A 3 mm sheathed temperature probe has to reach past live heating wire at about 1,250 °C, and be replaceable from outside. This part guides and insulates it. Radii are from the heater's axis.

- Wire: two turns with 8 mm between them, from radius 94.75 to 102.25 mm. Keep 1 mm from each.
- The probe's tip should stand inside the coil, but nothing may enter radius 80 mm.
- Fibre insulation fills radius 108.2 to 137.2 mm and is drilled to suit. Soft blanket lies above it.
- Steel casing: inside radius 149.2 mm, with a 13.5 mm hole. The part must not move in or out.
- A hairpin clip grips the probe. It is 0.8 mm wire with 2.5 mm between its legs, lying crosswise at radius 145.5 to 146.3 mm. Its leg ends reach 3.5 mm past the probe's axis.
- 900 a year.

Alumina insulates at this heat, and a closed foot keeps the probe from ever touching the wire. The blank is pressed isostatically round a mandrel, turned and slotted green, then fired.

The 8 mm gap less 1 mm on each side sets the sleeve at 6 mm. A 3.4 mm bore leaves walls of 1.3 mm. The foot ends at radius 89 mm with a 1.2 mm floor, so the probe's tip stands about 4.5 mm inside the coil. The floor sets the depth, 60 mm from the mouth, which is countersunk to 5 mm for easy entry.

A 20 mm collar is trapped between the firm fibre and the casing. Above it a 12 mm neck passes through the casing's hole and stands 0.5 mm proud.

A cross slot in the collar, 5.2 × 1.2 mm, takes the clip. The probe spreads the clip to 4.6 mm where it passes, so 0.3 mm remains on each side there. The legs splay on to about 4.9 mm at their ends, where about 0.15 mm remains on each side. The slot stops 3.8 mm past the axis, just beyond the ends of the legs.

CAD program (CadQuery, mm):

```python
"""Thermocouple guide. A well that passes between the live turns; its floor sets the probe's depth.
The collar is shut in between backing and shell, and its cross slot holds the clip."""

from math import asin, cos
import cadquery as cq

SHELL_R = 150
SHEET = 0.8
BLANKET_T = 12
BORE = 178
GUIDE_D = 12
GUIDE_PROUD = 0.5
SLEEVE_D, GUIDE_BORE, GUIDE_MOUTH, GUIDE_FLOOR, COLLAR_D = 6, 3.4, 5, 1.2, 20  # for a sheathed probe of 3
CLIP_REACH = 3.5
CLIP_Z, CLIP_SLOT, CLIP_PLAY = 145.5, (5.2, 1.2), 0.3
INSIDE_R = SHELL_R - SHEET
BLANKET_R = INSIDE_R - BLANKET_T
COLLAR_TOP = INSIDE_R * cos(asin(COLLAR_D / 2 / INSIDE_R))

top = SHELL_R + GUIDE_PROUD
guide = (
    cq.Workplane("XY", origin=(0, 0, BORE / 2))
    .circle(SLEEVE_D / 2)
    .extrude(BLANKET_R - BORE / 2)
    .faces(">Z")
    .workplane()
    .circle(COLLAR_D / 2)
    .extrude(COLLAR_TOP - BLANKET_R)
    .faces(">Z")
    .workplane()
    .circle(GUIDE_D / 2)
    .extrude(top - COLLAR_TOP)
    .faces("<Z")
    .edges()
    .fillet(GUIDE_FLOOR)
    .faces(">Z")
    .workplane()
    .cskHole(GUIDE_BORE, GUIDE_MOUTH, 82, depth=top - BORE / 2 - GUIDE_FLOOR)
)
clip_slot = (
    cq.Workplane("XZ", origin=(0, CLIP_REACH + CLIP_PLAY, 0))
    .center(0, CLIP_Z + CLIP_SLOT[1] / 2)
    .slot2D(*CLIP_SLOT)
    .extrude(COLLAR_D)
)

result = guide.cut(clip_slot)
```
